Neighbouring poles in a fused 690 V tap-off box have bare terminals as little as 24 mm apart, and this barrier stands between them where lugs are bolted on and fuses changed. It goes midway between two terminal bases that leave a 20 mm gap; measured from the fuses' centre, the earthed 1.9 mm steel pan below has 4.5 mm holes at -45 and +85 mm, open from behind, the fuse clips at ±52 mm rise 81.8 mm above the pan, M10 bolts stand at ±87.5 mm with the cables leaving past the positive end, and a cover's lug ends at -86.5 mm. Nothing loads it steadily, though a hand or a cable core may lean on it; the air reaches 60 °C, and each box takes three, or 6,000 a year.

A thin upright plate is enough here, moulded in flame-retardant glass-filled polyamide because it stands among live parts.

It is 105 mm high, 23 mm above the clips. Lengthwise it runs from -80 to +120 mm. The first figure keeps 6.5 mm from the cover's lug, and the second carries the barrier 32 mm past the outgoing bolts, where lugs and cores lie. The inner bolts at -87.5 mm stay outside it and rely on their 24 mm of air.

The plate is 3.6 mm thick at the root. Half a degree of draft on each side thins it to about 1.8 mm at the top, so it leaves the mould easily and is thickest where it bends most.

Its foot is 16 mm wide and drops between the bases with 2 mm on each side. Two bosses take screws from behind the pan. Their holes are blind, so the earthed screws end inside plastic.

The model, in CadQuery:

```python
"""Separator.

x = 0 is its own middle, 20 mm from the fuses' centre toward the outgoing cables; z = 0 is the pan's upper face.
"""

import cadquery as cq

WALL = 3
DRAFT = 1
FINE = 0.5
PILOT_D = 3.5
SEPARATOR_L = 200
SEPARATOR_H = 105
SEPARATOR_FOOT = 16
SEPARATOR_SCREWS = 130
FOOT_L = SEPARATOR_SCREWS + 30
BOSS_H = 18


def inside_corner(edge):
    """The sharp inside edges: along the upright wall, and round the bosses on the foot."""
    at = edge.Center()
    along_wall = abs(at.x) < FOOT_L / 2 + 1 and abs(at.y) < 2 and 1 < at.z < BOSS_H + 1
    round_boss = abs(at.x) < FOOT_L / 2 - 5 and abs(at.y) < 4 and abs(at.z - WALL) < 0.1
    return along_wall or round_boss


def circles(places, d):
    return cq.Workplane("XY").pushPoints(places).circle(d / 2)


screws = [(s * SEPARATOR_SCREWS / 2, 0) for s in (-1, 1)]

wall = (
    cq.Workplane("XY")
    .rect(SEPARATOR_L, 3.6)
    .extrude(SEPARATOR_H, taper=FINE)
    .faces(">Z")
    .edges("|Y")
    .fillet(20)
)
foot = (
    cq.Workplane("XY")
    .placeSketch(cq.Sketch().rect(FOOT_L, SEPARATOR_FOOT).vertices().fillet(3))
    .extrude(WALL, taper=DRAFT)
)

result = (
    wall.union(foot)
    .union(circles(screws, 9).extrude(BOSS_H, taper=FINE))
    .edges()
    .filter(inside_corner)
    .fillet(WALL / 2)
    .cut(circles(screws, PILOT_D).extrude(15.5, taper=FINE))
)
```
